- Cylinder body for a 25 mm piston that slides and turns, at up to 8 bar; the unit is also mounted by it. Datum: rear end face z0, x toward the top.
- Piston travel: z11.5 to z67.5. Turning guides with O-rings close the bore at z-1.2 to z1.3 and z75.6 to z78.1.
- Rear flange: 29 mm bore, 4.85 mm deep. Front cover: face z67, with a 32 mm bore that is free to z79.5.
- Four M5 screws into each end, on a 38 mm square.
- Air arrives at the rear face at x23, y±12.5: y-12.5 feeds the rear of the bore, y+12.5 goes on to the front cover, which returns it round its bore at z72.9. O-rings seal both ducts at both end faces, and the cover shuts the front end of the one at y-12.5.
- Two drop-in switches, 5 mm wide, on top. M5 hammer nuts, 11.5 x 5.8 x 3.2 mm, on the other three sides.
- 1,500 a year.

Switch slots, mounting slots and air ducts all run lengthwise, so a 6063 extrusion gives them in one step. The section is 55 mm square with its corners cut, and has two 3 mm ducts.

The switch slots come down to 16.2 mm from the axis. That leaves 3.7 mm over the bore, or 3.2 mm where it is relieved for the rear air hole, and keeps the switches near the piston. The T-slots have 6.2 mm mouths, through which the nuts drop before they turn.

A turned spigot centres the rear end. At the front a 32 mm collar, 12.35 mm long, enters the cover. It has an air groove between two O-ring grooves, and two 2 mm holes into the bore.

For the rear feed, a hole drilled from below reaches the duct and cuts the side of the bore on its way. It is drilled while the wall is still thick. Where air holes open into the bore, shallow reliefs with 20° ramps keep their edges away from passing seals.

The model, in CadQuery:

```python
"""Barrel."""

import math
import cadquery as cq

PILOT_PLAY = 0.04  # on the diameter of every spigot
LEAD_IN = 0.5
SEAL_RAMP = 20
BORE_RELIEF = 0.5
HOUSING_D = 83
RING_L = 12
REAR_L = 16.5
FRONT_L = 15.5
FLANGE_L = 12
BARREL_L = 67
FRONT_AT = RING_L + REAR_L
FLANGE_AT = FRONT_AT + FRONT_L
BARREL_AT = FLANGE_AT + FLANGE_L
COVER_AT = BARREL_AT + BARREL_L
BEARING_D = 32
SLEEVE_BEARING_AT = 135.5
BEARING_PLAY = 0.15  # +-0.1 between the collar's end and the bearing in the cover, so that the screwed faces close first; the air holds the bearing on its shoulder
SPOT_D = 9
PORT_THREAD_L = 5.5
NOZZLE_D = 2
DUCT_X = 23
DUCT_Y = 12.5
DUCT_D = 3
REAR_FEED_AT, FRONT_FEED_AT, FEED_L, FEED_SINK = 62, 128.9, 50, 2.5  # from the rear of the whole unit: the cross drilling from the underside, with a sunk plug, and the collar's air holes
BARREL_W = 55
BARREL_CORNER = 7.5
BORE_D = 25
CHANNEL_W, CHANNEL_FLOOR = 18, 20.5
SLOT_Y, SLOT_MOUTH, SLOT_W, SLOT_LIP, SLOT_FLOOR = 4.7, 5.1, 6.4, 1.2, 16.2  # for T-slot cylinder switches of the drop-in kind, 5 wide
TEE_MOUTH, TEE_W, TEE_LIP, TEE_DEPTH = 6.2, 13, 1.5, 6  # profile slot 6: M5 hammer nuts, 11.5 x 5.8 x 3.2, drop in through the mouth and turn
CORNER_SCREW_PITCH = 38
SPIGOT_D, SPIGOT_L = 29, 3
COLLAR_L = SLEEVE_BEARING_AT - COVER_AT - BEARING_PLAY
THREADS = {3: (2.5, 0.5), 4: (3.3, 0.7), 5: (4.2, 0.8), 10: (9, 1)}
CORNER_THREAD_L = 11.5


def ramp(depth, angle=SEAL_RAMP):
    return depth / math.tan(math.radians(angle))


def relief(bore, depth, z, floor):
    """A shallow groove round a bore, with ramps: a cross hole ends in it, and a seal passes the hole untouched."""
    half, foot = floor / 2, floor / 2 + ramp(depth)
    return [(bore, z - foot), (bore + 2 * depth, z - half), (bore + 2 * depth, z + half), (bore, z + foot)]


CORNER_SCREWS = [(i * CORNER_SCREW_PITCH / 2, j * CORNER_SCREW_PITCH / 2) for i, j in ((1, 1), (-1, 1), (-1, -1), (1, -1))]
SHORT_DUCT, LONG_DUCT = (DUCT_X, -DUCT_Y), (DUCT_X, DUCT_Y)
BARREL_SPIGOT = [
    (SPIGOT_D - PILOT_PLAY - 2 * LEAD_IN, -SPIGOT_L),
    (SPIGOT_D - PILOT_PLAY, LEAD_IN - SPIGOT_L),
    (SPIGOT_D - PILOT_PLAY, 0),
]
BARREL_COLLAR = [
    (BEARING_D - PILOT_PLAY, BARREL_L),
    (BEARING_D - PILOT_PLAY, BARREL_L + COLLAR_L - LEAD_IN),
    (BEARING_D - PILOT_PLAY - 2 * LEAD_IN, BARREL_L + COLLAR_L),
]
REAR_FEED_Z, FRONT_FEED_Z = REAR_FEED_AT - BARREL_AT, FRONT_FEED_AT - BARREL_AT
REAR_MOUTH = [(BORE_D + 2 * BORE_RELIEF, -SPIGOT_L), (BORE_D, ramp(BORE_RELIEF) - SPIGOT_L)]
FRONT_MOUTH = [(BORE_D, BARREL_L + COLLAR_L - ramp(BORE_RELIEF)), (BORE_D + 2 * BORE_RELIEF, BARREL_L + COLLAR_L)]
REAR_RELIEF, FRONT_RELIEF = relief(BORE_D, BORE_RELIEF, REAR_FEED_Z, 4.6), relief(BORE_D, BORE_RELIEF, FRONT_FEED_Z, 2.4)
BARREL_INSIDE = REAR_MOUTH + REAR_RELIEF + FRONT_RELIEF + FRONT_MOUTH
COLLAR_SEALS = [(29.6, FRONT_FEED_Z - 5.1, FRONT_FEED_Z - 3.1), (29.6, FRONT_FEED_Z + 3.1, FRONT_FEED_Z + 5.1)]
COLLAR_AIR_WAY = (29.6, FRONT_FEED_Z - 1.5, FRONT_FEED_Z + 1.5)


def turned(outside, inside):
    """A turned piece, from the diameters and heights of its half section."""
    points = [(d / 2, z) for d, z in outside + inside[::-1]]
    return cq.Workplane("XZ").polyline(points).close().revolve(360, (0, 0, 0), (0, 1, 0))


def groove(root, z0, z1, rim=HOUSING_D):
    return cq.Workplane("XY", origin=(0, 0, z0)).circle(rim / 2).circle(root / 2).extrude(z1 - z0)


def drill_depth(d, thread_l):
    return thread_l + 1.5 * THREADS[d][1] + 0.1


def tapped(d, thread_l, depth=None):
    """A tapped blind hole down from the origin."""
    core, depth = THREADS[d][0], depth or drill_depth(d, thread_l)
    tip = core / 2 * math.tan(math.radians(20))
    return turned([(core, -depth), (core, -thread_l), (d, -thread_l), (d, 0)], [(0, -depth - tip), (0, 0)])


def feed_hole():
    """A cross drilling down from the origin, with the seat and thread for its plug."""
    seat = cq.Workplane("XY").circle(SPOT_D / 2).extrude(-FEED_SINK)
    return tapped(5, FEED_SINK + PORT_THREAD_L, FEED_L).union(seat)


def body_outline(top, side):
    """The square section with cut corners: top is the path across the switches' side, side the path across the other three."""
    half, flat = BARREL_W / 2, BARREL_W / 2 - BARREL_CORNER
    points = []
    for k, path in enumerate((top, side, side, side)):
        path = [(x, -y) for x, y in path] + path[::-1]
        points += [((x, y), (-y, x), (-x, -y), (y, -x))[k] for x, y in [(half, -flat), *path, (half, flat)]]
    return points


TOP = BARREL_W / 2
SLOT_ROOF = CHANNEL_FLOOR - SLOT_LIP
SWITCH_SLOT = [(CHANNEL_FLOOR, SLOT_MOUTH), (SLOT_ROOF, SLOT_MOUTH), (SLOT_ROOF, SLOT_W), (SLOT_FLOOR, SLOT_W)]
BARREL_OUTLINE = body_outline(
    [(TOP, CHANNEL_W / 2), (CHANNEL_FLOOR, CHANNEL_W / 2), *[(x, SLOT_Y + w / 2) for x, w in SWITCH_SLOT], *[(x, SLOT_Y - w / 2) for x, w in SWITCH_SLOT[::-1]]],
    [(TOP, TEE_MOUTH / 2), (TOP - TEE_LIP, TEE_MOUTH / 2), (TOP - TEE_LIP, TEE_W / 2), (TOP - TEE_DEPTH, TEE_W / 2)])

part = (
    cq.Workplane("XY")
    .polyline(BARREL_OUTLINE).close()
    .pushPoints([(0, 0)]).circle(BORE_D / 2 + 1)
    .pushPoints([SHORT_DUCT, LONG_DUCT]).circle(DUCT_D / 2)
    .extrude(BARREL_L)
    .union(turned(BARREL_SPIGOT + BARREL_COLLAR, BARREL_INSIDE))
)

for g in (*COLLAR_SEALS, COLLAR_AIR_WAY):
    part = part.cut(groove(*g))

corner_thread = tapped(5, CORNER_THREAD_L)
rear_thread = corner_thread.rotate((0, 0, 0), (1, 0, 0), 180)
for x, y in CORNER_SCREWS:
    part = part.cut(rear_thread.translate((x, y, 0))).cut(corner_thread.translate((x, y, BARREL_L)))

rear_feed = feed_hole().rotate((0, 0, 0), (0, 1, 0), -90).translate((-TOP, -DUCT_Y, REAR_FEED_Z))
front_feed = cq.Workplane("YZ", origin=(0, 0, FRONT_FEED_Z)).circle(NOZZLE_D / 2).extrude(BEARING_D / 2, both=True)

result = part.cut(rear_feed).cut(front_feed)
```
